- This stub holds up the long edge of a robot's deck, halfway between the axles, and carries the side skirt's bracket.
- Measure x outward from the side face of the frame rail, a steel tube 60 high to which the stub is welded; z = 0 is the deck's underside.
- The deck lies on it and ends at x = 195. The skirt's inner face comes in to x = 193.7 at z = -60 and must stay free.
- The skirt bracket is screwed up against its underside, at z = -60, by two M6 screws at x = 112 and 130. There is no access from inside or above.
- Worst load: a quarter of a 225 kg battery pack, 550 N, at the outer end; three times that over kerbs.
- Spray from the wheels.
- Yearly need: 600.

Deck and bracket seat are 60 mm apart, so a tube of that height meets both without packing. I take 40 × 60 × 3 in S235, sawn square to 190 mm, which stays clear of the skirt.

At the weld the load gives 550 × 190 = 105 N m. On a modulus of about 8,700 mm³ that is 12 MPa, or 36 MPa over kerbs. A smaller section would be strong enough, but would need spacers to reach the bracket.

Two 9 mm holes in the bottom wall take M6 blind rivet nuts, which are set from below. The ends stay plain: one is welded to the rail, the other lies under the deck's edge.

Against spray, paint alone isn't enough: the outer end is an open mouth of 34 × 54 mm, and paint hardly reaches the inside, which would rust. So I have the whole inside coated with cavity wax through that end, once the frame is painted and the rivet nuts are set, and before the skirt covers it. A cap over the end would use up part of the 3.7 mm left to the skirt.

CAD program (OpenSCAD, mm):

```openscad
// Outrigger. x is as in the brief; z = 0 is the tube's mid-height, 30 below the deck's underside.
// After painting, its inside is coated with cavity wax through the open outer end.

$fn = 96;
eps = 0.01;

WIDTH = 700;
BELT_Z = 385;
SEAM = 1;
SKIRT_T = 2;
INFILL_LEAN = 5;
BRACKET_HOLES = [64, 82];
DECK_Z = 400;
DECK_T = 4;
LADDER = [40, 60];
LADDER_WALL = 3;
LADDER_R = 5;
LADDER_Z = DECK_Z - DECK_T - LADDER[1];
RAIL_X = 130;
CROSS_X = 340;
RIVET_NUT_M6 = 9;
INFILL_IN = WIDTH / 2 - (BELT_Z - SEAM / 2 - LADDER_Z) * tan(INFILL_LEAN) - SKIRT_T / cos(INFILL_LEAN);

OUTRIGGER_X = RAIL_X + LADDER[0] / 2;


// Holes that go down from each place.
module holes(places, d, depth) {
    for (p = places)
        translate([p[0], p[1], p[2] - depth - eps])
            cylinder(d = d, h = depth + 2 * eps);
}

module rounded_rectangle(size, r) {
    offset(r = r)
        square([size[0] - 2 * r, size[1] - 2 * r], center = true);
}

module box_section(size, wall, r) {
    difference() {
        rounded_rectangle(size, r);
        rounded_rectangle([size[0] - 2 * wall, size[1] - 2 * wall], r - wall);
    }
}

module outrigger() {
    difference() {
        rotate([90, 0, 90])
            linear_extrude(height = CROSS_X - OUTRIGGER_X)
                box_section(LADDER, LADDER_WALL, LADDER_R);
        holes([for (x = BRACKET_HOLES) [INFILL_IN - OUTRIGGER_X - x, 0, LADDER_WALL - LADDER[1] / 2]],
              RIVET_NUT_M6, LADDER_WALL);
    }
}

outrigger();
```
